This is the upper half of a drone camera's case, 100,000 a year. Datum: the lens head's tilt axis, which lies in the joint with the lower half, z = 0; y runs to the rear.

- Lens head: 16.4 mm wide, 4 mm trunnions out to x ±11, a 1 mm rubber ring on each, to be squeezed by a fifth. Its flat top, 8.5 mm above the axis, must stop it when level; it swings 60 degrees down.
- Hanger: stands on the roof at z 8.1, 13.5 x 9 mm round y 30, with 1.7 mm screws at x ±3.2, 4.4 mm deep. It carries all 19 g.
- Lead socket at (12, 60): 6.4 x 3.6 mm, z 4.1 to 10.1, its lowest 1.2 mm a flange 0.8 mm wider all round.
- Radio board, 30 x 37 mm, centred at y 36.5 below the joint, giving off up to 1.5 W.
- Screws, 1.7 mm, rise from the lower half at (12.5, 13.5) and (-12.5, 67).

The case is a thin box that hangs from its roof, so I mould it in ABS, with 1.1 mm sides and a 1 mm roof. It is 40 mm wide and ends at y 73, just past the rear screw.

The front is a barrel of 11 mm radius over the head. Two cheeks stand 9 mm from the middle, which leaves 0.8 mm for each 1 mm ring. The trunnion seats are half holes of 4.2 mm in the joint, so they pull straight from the mould. The opening's upper edge is flat and lies 8.5 mm above the axis, where the head stops.

Bosses under the roof take the hanger's screws, and two ribs 30 mm long spread that load over the thin roof. A well lets the socket through but not its flange, so a tug on the plug can't lift it out.

Thirty-six vent holes of 1.6 mm let the board's heat rise out. They keep clear of the hanger.

The part in build123d (millimetres):

```python
"""Camera top."""

import math
from functools import cache
from build123d import *

COVER_WALL = 1.1  # ABS: camera
CASE_WALL = 1  # its roof, floor and wells
LEAD_IN = 0.3
PLAY = 0.2  # between mouldings
DRAFT = 1.0
PILOT = 1.35
BOSS = 3.6
TILT_AT = (0, -28, 42.3)
CASE_HALF, CASE_H, CASE_END = 20, 8.1, 73
BARREL_R = 11
WINDOW_HALF = 9
HEAD_R = 8.5
TRUNNION_D, TRUNNION_END = 4, 11
VENT_D, VENT_PITCH, VENT_Y = 1.6, (4, 8), 18
HANGER, HANGER_Y = (13.5, 9), 2
HANGER_SCREW_X = 3.2
CASE_SCREWS = [(12.5, 13.5), (-12.5, 67)]
CAMERA_SOCKET = (12, 60, 6.4, 3.6)
CAMERA_SOCKET_L = 6
SOCKET_FOOT = CASE_H + 2 - CAMERA_SOCKET_L
SOCKET_FLANGE = (0.8, 1.2)  # trapped between the two halves of the case


def slope(angle):
    return math.tan(math.radians(angle))


def outline(half_x, half_y, r):
    face = Face(Wire.make_polygon([(half_x, half_y), (-half_x, half_y), (-half_x, -half_y), (half_x, -half_y)]))
    return face.fillet_2d(r, face.vertices()) if r else face


class Post(BasePartObject):
    """A boss, pin or cored hole of diameter d at z0; it widens by the draft toward z1."""

    def __init__(self, d, z0, z1, draft=0, mode=Mode.ADD):
        plane, grown = Plane((0, 0, z0), (1, 0, 0), (0, 0, z1 - z0)), abs(z1 - z0) * slope(draft)
        solid = Solid.make_cone(d / 2, d / 2 + grown, abs(z1 - z0), plane) if draft else Solid.make_cylinder(d / 2, abs(z1 - z0), plane)
        super().__init__(solid, mode=mode)


class Pad(BasePartObject):
    """A rib, pad or pocket with that outline at z0 and corners of radius r; it widens by the draft toward z1."""

    def __init__(self, x0, x1, y0, y1, z0, z1, draft=0, r=0, mode=Mode.ADD):
        base, tip, grown = (z1, z0, abs(z1 - z0) * slope(draft)) if draft > 0 else (z0, z1, 0)
        face, way = outline(abs(x1 - x0) / 2 + grown, abs(y1 - y0) / 2 + grown, r and r + grown), (0, 0, abs(z1 - z0))
        solid = Solid.extrude_taper(face, way, abs(draft)) if draft else Solid.extrude(face, way)
        super().__init__(solid.transform_shape(Plane(((x0 + x1) / 2, (y0 + y1) / 2, base), (1, 0, 0), (0, 0, tip - base)).reverse_transform), mode=mode)


def along_x(y, z):
    """Turns a Post, so that its z0 and z1 are measured along x."""
    return Location((0, y, z), (0, 90, 0))


def case_block(depth, side=0):
    """Half of the camera case, over its seam; with the walls of its roof and sides, the room in it."""
    r, high, end = BARREL_R - side, CASE_H - depth, CASE_END - side
    with BuildPart() as block:
        with BuildSketch(Plane.YZ):
            with BuildLine():
                neck = (math.sqrt(r * r - high * high), high)
                ThreePointArc((-r, 0), (0, r), neck)
                Polyline(neck, (end - 0.2, high), (end, 0), (-r, 0))
            make_face()
        extrude(amount=CASE_HALF + 1, both=True)
        Pad(side - CASE_HALF, CASE_HALF - side, -r - 1, end + 1, 0, r + 1, -DRAFT, mode=Mode.INTERSECT)
        if not depth:
            fillet([e for e in block.edges() if e.center().Z > 1 and (abs(e.center().X) > CASE_HALF - 1 or e.center().Y > end - 1)], 0.6)
    return block.part


def case_cheeks():
    """Walls beside the lens head, still without the seats of its trunnions, which the core cuts."""
    with BuildPart() as cheeks:
        for hand in (1, -1):
            Pad(hand * (WINDOW_HALF - 0.1), hand * (WINDOW_HALF + 1.2), -BARREL_R - 1, 4.6, 0, BARREL_R, 0.5)
    return cheeks.part


def cheek_lead_in(side):
    """Eases the edges of the cheeks where the friction rings enter."""
    Pad(-WINDOW_HALF - LEAD_IN, WINDOW_HALF + LEAD_IN, -TRUNNION_D, TRUNNION_D, 0, side * 0.9, -20)


def vent_places():
    across, along = VENT_PITCH
    places = [((column + 0.5) * across, VENT_Y + along * (row + (column in (-3, -1, 0, 2)) / 2)) for column in range(-4, 4) for row in range(7 if column in (-1, 0) else 5)]
    hanger_y = HANGER_Y - TILT_AT[1]
    return [(x, y) for x, y in places if y < CASE_END - 3 and (abs(x) > HANGER[0] / 2 + 1 or abs(y - hanger_y) > HANGER[1] / 2 + 1)]


HANGER_SCREWS = [(hand * HANGER_SCREW_X, HANGER_Y - TILT_AT[1]) for hand in (1, -1)]


@cache
def case_top_form():
    x, y, wide, deep = *CAMERA_SOCKET[:2], CAMERA_SOCKET[2] + 0.1, CAMERA_SOCKET[3] + 0.1
    with BuildPart() as ribs:
        add(case_cheeks())
        with Locations(*CASE_SCREWS):
            Post(BOSS, 0, BARREL_R, 0.6)
        with Locations(*HANGER_SCREWS):
            Post(BOSS, CASE_H - 4.6, CASE_H, 0.6)
        with Locations((VENT_PITCH[0], HANGER_SCREWS[0][1]), (-VENT_PITCH[0], HANGER_SCREWS[0][1])):  # they spread the hanger's load
            Pad(-COVER_WALL / 2, COVER_WALL / 2, -12, 18, CASE_H - CASE_WALL - 2, CASE_H, 0.6)
        with Locations((x, y)):
            Pad(-wide / 2 - CASE_WALL, wide / 2 + CASE_WALL, -deep / 2 - CASE_WALL, deep / 2 + CASE_WALL, SOCKET_FOOT + SOCKET_FLANGE[1], CASE_H)
    with BuildPart() as core:
        Pad(-WINDOW_HALF, WINDOW_HALF, -BARREL_R - 1.5, 4.8, 0, HEAD_R, -0.5)
        cheek_lead_in(1)
        with Locations(along_x(0, 0)):
            Post(TRUNNION_D + PLAY, -TRUNNION_END, TRUNNION_END)
        with Locations(*CASE_SCREWS):
            Post(PILOT, 0, CASE_H - CASE_WALL)
        with Locations(*HANGER_SCREWS):
            Post(PILOT, CASE_H - 4.6, CASE_H)
        with Locations((x, y)):
            Pad(-wide / 2, wide / 2, -deep / 2, deep / 2, SOCKET_FOOT + SOCKET_FLANGE[1], CASE_H)
    with BuildPart() as cavity:
        with Locations(*vent_places()):
            Post(VENT_D, CASE_H - CASE_WALL, CASE_H, 3)
    return {"body": case_block(0), "room": case_block(CASE_WALL, COVER_WALL), "ribs": ribs.part, "core steel": core.part, "cavity steel": cavity.part}


form = case_top_form()

with BuildPart() as shell:
    add(form["body"])
    add(form["room"] - form["ribs"], mode=Mode.SUBTRACT)
    if "proud" in form:
        add(form["proud"])
    add(form["core steel"], mode=Mode.SUBTRACT)
    if "cavity steel" in form:
        add(form["cavity steel"], mode=Mode.SUBTRACT)

result = shell.part
```
